- A fixed axle for a small gear in a crawler's camera head. The same stud also anchors the screw of a cover cap: one of the three carries a gear, one a cap and one both.
- Datum: outer face of the aluminium cheek that it stands in; z points outward.
- Cheek: 6 mm hole, 5 mm deep at full size.
- Gear: brass, 6 mm bore, from z 0.3 to 3.8, about 11 rpm, greased.
- Cap: its inner end must land on the stud at z 3.9; an M3 screw passes through it and reaches 5.4 mm into the stud. Where there is no cap, a flat cover lies at z 4.
- The gear is driven on one side and drives on the other, so it loads the stud with up to 100 N.
- The hole is blind: the cheek keeps the gas in and the water out, so nothing may pass through it.
- 180 a year.

With nothing through the cheek, the stud has to hold by its fit. Its lower 5 mm is knurled, 6.035 mm in diameter, and is pressed into the 6 mm hole. Above the cheek it steps down to 5.96 mm, so the gear turns freely.

The top is at z 3.9, just 0.1 mm above the gear. The cap lands on the stud and keeps the gear in place without clamping it; where there is no cap, the cover does the same. No clip or washer is needed.

An M3 thread runs right through. That leaves a wall of about 1.5 mm, which is ample: 100 N at 2 mm from the cheek bends the stud with about 10 MPa. The gear presses on it with about 5 MPa.

It is turned from stainless 303 bar, a good partner for the brass gear, with 0.3 mm chamfers to start the press fit and the gear.

CAD program (OpenSCAD, mm):

```openscad
// Idler stud. Knurled, and pressed into a cheek; two of the three take a cap's screw

$fn = 96;

SLIDE_FIT = 0.04;
DRIVE_FIT = 0.035;
STUD_D = 6;
STUD_DEPTH = 5;
STUD_HEIGHT = 3.9;
BORE_D = 3;
CHAMFER = 0.3;

drive_r = (STUD_D + DRIVE_FIT) / 2;
slide_r = (STUD_D - SLIDE_FIT) / 2;

rotate_extrude()
    polygon([
        [BORE_D / 2, -STUD_DEPTH],
        [drive_r - CHAMFER, -STUD_DEPTH],
        [drive_r, -STUD_DEPTH + CHAMFER],
        [drive_r, 0],
        [slide_r, 0.2],
        [slide_r, STUD_HEIGHT - CHAMFER],
        [slide_r - CHAMFER, STUD_HEIGHT],
        [BORE_D / 2, STUD_HEIGHT]
    ]);
```
